A power supply module slides into its bay on a runner along each side. This is the right-hand runner. Sizes in mm: x from the module's centreline, y back from the faceplate's front, z from the underside.

Requirements:
- Join the module's steel side wall, outer face at x 48.9. Two round pegs on it, 3 across and 0.5 high, stand at y 25 and 165, z 7.
- Run in a guide slot 1.4 high, with its floor at z 13, reaching out to x 61.
- Start behind the faceplate, whose back is at y 1.5, and stay within the module's end at y 199.
- Stay below the cover's edge, which lies at z 14.4 between x 49 and 50.
- Enter the slot easily when the module is offered up by hand, slightly askew.
- Carry 20 N, the whole module's weight, on a short length of the outer edge.
- 20,000 a year, dry indoor air.

The runner is an angle of 1.0 mm galvanised steel, trimmed and bent in a progressive die. One leg lies on the wall and the other runs in the slot.

The running leg occupies z 13 to 14, which leaves 0.4 in the slot and 0.4 under the cover. It reaches x 60.5, 0.5 short of the slot's end.

If 20 N acts at the edge and 20 mm of length carries it, the bend sees 20 × 11.1 / 3.33 = 67 MPa, low for this steel.

The wall leg is 12 high. Two 3.1 holes drop over the pegs, so the rail is placed without a fixture and then spot-welded.

It runs from y 1.5 to 183. At the inner end the outer corner is cut off, 5 across and 15 along, so that a module held askew finds the slot. The corners of the running edge are rounded to 1.

The part in FreeCAD (millimetres):

```python
"""Right rail."""

import math

import FreeCAD as App
import Part
from FreeCAD import Vector

PLATE_T = 1.5
REACH = 60.5  # outer edge of the running leg
RAIL_TOP = 14
T, BEND, CORNER = 1, 1, 1
FOLD = BEND + T
HALF = 50
COVER_PLAY = 0.1
WALL = HALF - T - COVER_PLAY  # outer face of the module's side wall
RAIL_END = 183
RAIL_LEG = 12
RAIL_LEAD = (5, 15)
RAIL_PEGS, RAIL_PEG = [(y, RAIL_TOP / 2) for y in (25, 165)], (3, 0.5, 3.1)  # half-shears that place a rail for welding: diameter, height, its hole


def flange(root, start, end, top, height, corner=CORNER):
    """The bend and leg that carry a sheet on from its edge; root and top lie on the face that becomes the bend's outside."""
    wall = root - FOLD
    bend_z = top - FOLD
    bottom = top - height
    diagonal = math.sqrt(0.5)

    def point(x, z):
        return Vector(x, start, z)

    profile = Part.Wire([
        Part.Arc(
            point(root, top),
            point(root - FOLD * diagonal, bend_z + FOLD * diagonal),
            point(wall, bend_z),
        ).toShape(),
        Part.LineSegment(point(wall, bend_z), point(wall, bottom)).toShape(),
        Part.LineSegment(point(wall, bottom), point(wall + T, bottom)).toShape(),
        Part.LineSegment(point(wall + T, bottom), point(wall + T, bend_z)).toShape(),
        Part.Arc(
            point(wall + T, bend_z),
            point(root - BEND * diagonal, bend_z + BEND * diagonal),
            point(root, top - T),
        ).toShape(),
        Part.LineSegment(point(root, top - T), point(root, top)).toShape(),
    ])
    leg = Part.Face(profile).extrude(Vector(0, end - start, 0))
    corners = [
        e for e in leg.Edges
        if e.CenterOfMass.z < bottom + 1e-4
        and abs(e.Vertexes[0].Y - e.Vertexes[-1].Y) < 1e-4
    ]
    return leg.makeFillet(corner, corners)


def rail_wing(start):
    """The running face, with its lead-in; it slides in the bay's guide slot."""
    root = WALL + FOLD
    corners = [(root, start), (REACH, start), (REACH, RAIL_END - RAIL_LEAD[1]), (REACH - RAIL_LEAD[0], RAIL_END), (root, RAIL_END)]
    outline = Part.makePolygon([Vector(x, y, RAIL_TOP - T) for x, y in corners + corners[:1]])
    wing = Part.Face(outline).extrude(Vector(0, 0, T))
    outer = [
        e for e in wing.Edges
        if abs(e.Vertexes[0].Z - e.Vertexes[-1].Z) > T / 2
        and e.CenterOfMass.x > root + T
    ]
    return wing.makeFillet(CORNER, outer)


start = PLATE_T

peg_holes = [
    Part.makeCylinder(RAIL_PEG[2] / 2, T, Vector(WALL, y, z), Vector(1, 0, 0))
    for y, z in RAIL_PEGS
]

result = (
    rail_wing(start)
    .fuse(flange(WALL + FOLD, start, RAIL_END, RAIL_TOP, RAIL_LEG))
    .cut(peg_holes)
    .removeSplitter()
)
Part.show(result)
```
